Six cross members tie the posts and roof rails of a machine's cabinet. One design should serve all six places, 72 a year.

Measured from the member's middle:
- It fits between parallel faces 878 mm apart, on steel members 50 mm square, and is welded to them.
- Some of the six hold a plate or a cover by two M6 screws, 340 mm each side of the middle. The screws go in from one side only.
- The hardest place anchors an actuator at mid-span. Its pin is 100 mm behind the member's axis and pulls or pushes vertically with up to 6 kN.
- Sheet covers lie flat against some of the members.

The actuator's place sizes the bar, since it both bends and twists there. That asks for a closed section: square tube of 50 x 50 x 3 mm in S235, as deep as the posts, so that covers lie flush.

Taken as resting freely on its ends, it bends under 6,000 x 878 / 4 = 1.3 kN m, about 170 MPa. The 100 mm offset adds 23 MPa of shear. The welded ends lower the bending further, and S235 yields at 235 MPa.

Each bar is sawn square to 878 mm. A 3 mm wall is too thin to tap for M6, so two 9 mm holes, 340 mm from the middle in one wall, take rivet nuts. A bar that carries no screws has the same holes, which keeps it to one piece.

The part in FreeCAD (millimetres):

```python
"""Crossbar."""

import FreeCAD as App
import Part
from FreeCAD import Vector

TUBE, TUBE_WALL, TUBE_R, POST_X = 50, 3, 6, 464
POST_IN = POST_X - TUBE / 2
CROSSBAR_SCREW_X = 340
RIVET_NUT = {4: (6, 8), 5: (7, 9), 6: (9, 11)}  # hole, length as set
RIVET_HOLE = {d: hole for d, (hole, _) in RIVET_NUT.items()}


def rounded_bar(size, radius):
    """A square bar along x, between the posts, with its long edges rounded."""
    bar = Part.makeBox(2 * POST_IN, size, size, Vector(-POST_IN, -size / 2, -size / 2))
    return bar.makeFillet(radius, [e for e in bar.Edges if e.BoundBox.XLength > POST_IN])


def canopy_tube():
    return rounded_bar(TUBE, TUBE_R).cut(rounded_bar(TUBE - 2 * TUBE_WALL, TUBE_R - TUBE_WALL))


bar = canopy_tube()
for side in (-1, 1):
    bar = bar.cut(Part.makeCylinder(RIVET_HOLE[6] / 2, TUBE / 2, Vector(side * CROSSBAR_SCREW_X, 0, 0)))

result = bar
Part.show(result)
```
